A small air cylinder in an assembly machine must show its type and pressure range for as long as it runs, at -10 to 60 °C and with some grease about. The marking goes on the anodised top face, on a flat strip 10.8 mm wide between two switch grooves that must stay open; along the cylinder the strip is free from 10.2 to 61 mm behind the front face. The yearly need is 5,000.

The text has to stay readable under grease and wiping, so I use PET film, which takes up hardly any oil or water. The film alone does not keep the print from rubbing off, so the text is printed by thermal transfer with a resin ribbon. It is self-adhesive and cut on a steel-rule die. The program names the film and the print in its heading.

The label is 35 x 9 mm. On the 10.8 mm strip that leaves 0.9 mm on each side, so a label set slightly askew still does not hang over a groove and catch a switch. The length fits easily into the free 50.8 mm.

The film is 0.1 mm thick and adds next to nothing to the cylinder's height. The corners have a radius of 1 mm, because a steel rule bends to about 0.8 mm at the tightest. A corner of 0.2 mm would be 0.6 mm too tight for the die.

The model, in build123d:

```python
"""Label: self-adhesive PET film, printed by thermal transfer with a resin ribbon."""

from build123d import *

LABEL_L = 35
LABEL_W = 9
LABEL_T = 0.1
LABEL_R = 1  # the die's steel rule bends to about 0.8 at the tightest

with BuildPart() as label:
    with BuildSketch():
        RectangleRounded(LABEL_L, LABEL_W, LABEL_R)
    extrude(amount=LABEL_T)

result = label.part
```
